Close the open back of a sheet-steel control box and keep its walls from flexing. The opening measures 331 x 252 mm between walls 1.5 mm thick; take its centre as datum. The box has 4 mm holes for 3.5 mm tapping screws, 9.5 mm in from the rear edge. They lie 110 mm left and right of centre in the top and the bottom, and 22 and 112 mm below centre in both sides.

Air tubes inside come within 5 mm of the rear edge, and rubber grommets in the floor within 18 mm. The valves blow their exhaust into the box, up to 140 L/min, and it must get out without pressure building up. The cover comes off for service without tools to pry it. It stands in a damp tunnel.

A cover that sits inside the walls braces them, where a flat lid would only lie on their edges. I fold a shallow pan from 1.5 mm steel sheet, 330.2 x 251.2 mm outside, which leaves 0.4 mm on each side for coating and fit.

The four lips are 16 mm deep. That gives the screws metal all round at 9.5 mm and still passes the grommets. Eight 2.8 mm pilot holes take the tapping screws, so no nuts are needed inside. The face is flush with the rear edge and only 1.5 mm thick, which clears the tubes.

One 20 mm hole near a lower corner does two jobs. It takes a finger to pull the cover out, and it lets the exhaust go: 140 L/min through 314 mm² is about 7 m/s, which needs less than 100 Pa. The sheet is laser-cut, folded four times and powder-coated against the damp.

The part in build123d (millimetres):

```python
"""Rear cover. The origin is the centre of its outer face; in the box, Y points up and Z points inward."""

from build123d import *

UP = (0, 0, 1)
FRONT = (0, -1, 0)
SIDES = (-1, 1)
ON = (Align.CENTER, Align.CENTER, Align.MIN)
BOX_W = 334
BOX_H = 255
BOX_T = 1.5
CORNER_GAP, CORNER_RELIEF = 0.2, 1.5  # gap between neighbouring lips and height of the notch above each bend; the cover's corners stay open
COVER_LIP, COVER_PLAY, COVER_SCREW_IN, COVER_SCREW_XS = 16, 0.4, 9.5, (-110, 110)  # the cover sits inside the walls and braces them
COVER_SIDE_DROPS, COVER_VENT = (22, 112), (-110, -80, 20)  # the vent lets the exhaust out and takes a finger
COVER_W, COVER_H = BOX_W - 2 * (BOX_T + COVER_PLAY), BOX_H - 2 * (BOX_T + COVER_PLAY)
TAPPING_PILOT = 2.8
COVER_SCREWS = [*((wall, x) for wall in (90, 270) for x in COVER_SCREW_XS), *((wall, s * drop) for wall, s in zip((180, 0), SIDES) for drop in COVER_SIDE_DROPS)]
COVER_HOLES = [(wall, -x, COVER_SCREW_IN, TAPPING_PILOT) for wall, x in COVER_SCREWS]


def boss(d, length, start=(0, 0, 0), way=UP, mode=Mode.ADD):
    with Locations(Plane(start, z_dir=way)):
        Cylinder(d / 2, length, align=ON, mode=mode)


def bore(d, length, start=(0, 0, 0), way=UP):
    boss(d, length, start, way, Mode.SUBTRACT)


def pad(length, width, height, start=(0, 0, 0), r=0, mode=Mode.ADD):
    with BuildSketch(Plane(start)) as outline:
        RectangleRounded(length, width, r) if r else Rectangle(length, width)
    extrude(outline.sketch, height, mode=mode)


def fold(place, width, t, angle):
    """The bend that begins at a place on a sheet's underside."""
    with BuildSketch(Plane(place * Pos(0, 0, t / 2) * Plane.YZ.location)) as cut:
        Rectangle(width, t)
    revolve(cut.sketch, Axis((0, 0, 2 * t), FRONT).located(place), angle)


def folded_pan(length, width, depth, wall_holes):
    """A sheet with four walls folded up, which meet corner to corner."""
    t = BOX_T
    pad(length - 4 * t, width - 4 * t, t)
    for angle, out, side in ((0, length, width), (90, width, length), (180, length, width), (270, width, length)):
        fold(Rot(0, 0, angle) * Pos(out / 2 - 2 * t, 0, 0), side - 4 * t, t, 90)
        with Locations(Rot(0, 0, angle) * Pos((out - t) / 2, 0, 2 * t)):
            Box(t, side - 4 * t, CORNER_RELIEF, align=ON)
            with Locations((0, 0, CORNER_RELIEF)):
                Box(t, side - 2 * (t + CORNER_GAP), depth - 2 * t - CORNER_RELIEF, align=ON)
        for wall, along, high, d in wall_holes:
            if wall == angle:
                with Locations(Rot(0, 0, angle) * Pos(out / 2, along, high) * Rot(0, 90, 0)):
                    Cylinder(d / 2, 3 * t, mode=Mode.SUBTRACT)


with BuildPart() as cover:
    folded_pan(COVER_W, COVER_H, COVER_LIP, COVER_HOLES)
    bore(COVER_VENT[2], BOX_T, (*COVER_VENT[:2], 0))

result = cover.part
```
